Job: hold a servo motor down on its mounting bridge, and let it slide to tension a belt.

The motor has a 130 mm square flange, 12 mm thick, with four holes for M8 on a 145 mm circle, at 45° to its sides. It stands on the bridge, a steel plate 15 mm thick, slotted so that motor and screws move 6 mm together. The screws are M8 × 35 and go in from above. Your part takes them under the bridge, where no spanner reaches.

The motor comes down with its pulley already on the shaft. The pulley is 42 mm across its flanges and must pass through. Its hub then begins 11 mm below the bridge. The air is dry and dusty. We fit one to each machine, 300 a year.

Four loose nuts would turn and fall where nobody can reach them. One plate with four threads can't turn, and it travels with the motor while the belt is tensioned.

The screws pass 27 mm of flange and bridge, which leaves 8 mm. So the plate is 8 mm thick: one diameter of thread for an M8, with the screw ends flush. It also stays 3 mm above the pulley's hub.

It is S235, laser-cut and tapped. The outline is 126 mm square with R10 corners, just inside the motor's own, so that each thread has plate all round it. The 80 mm hole in the middle lets the 42 mm pulley through with room to spare when the motor is lowered by hand. Zinc keeps rust out of the threads, which are used again at each new belt.

The part in CadQuery (millimetres):

```python
"""Motor nut plate."""

import cadquery as cq

NUT_PLATE_T = 8
SERVO = {
    "1 kW": dict(frame=130, circle=145, screw=8),
}

m = SERVO["1 kW"]

result = (
    cq.Workplane("XY")
    .rect(m["frame"] - 4, m["frame"] - 4)
    .extrude(NUT_PLATE_T)
    .edges("|Z")
    .fillet(10)
    .cut(cq.Workplane("XY").circle(80 / 2).extrude(NUT_PLATE_T))
    .cut(
        cq.Workplane("XY")
        .polarArray(m["circle"] / 2, 45, 360, 4)
        .circle(m["screw"] / 2)
        .extrude(NUT_PLATE_T)
    )
)
```
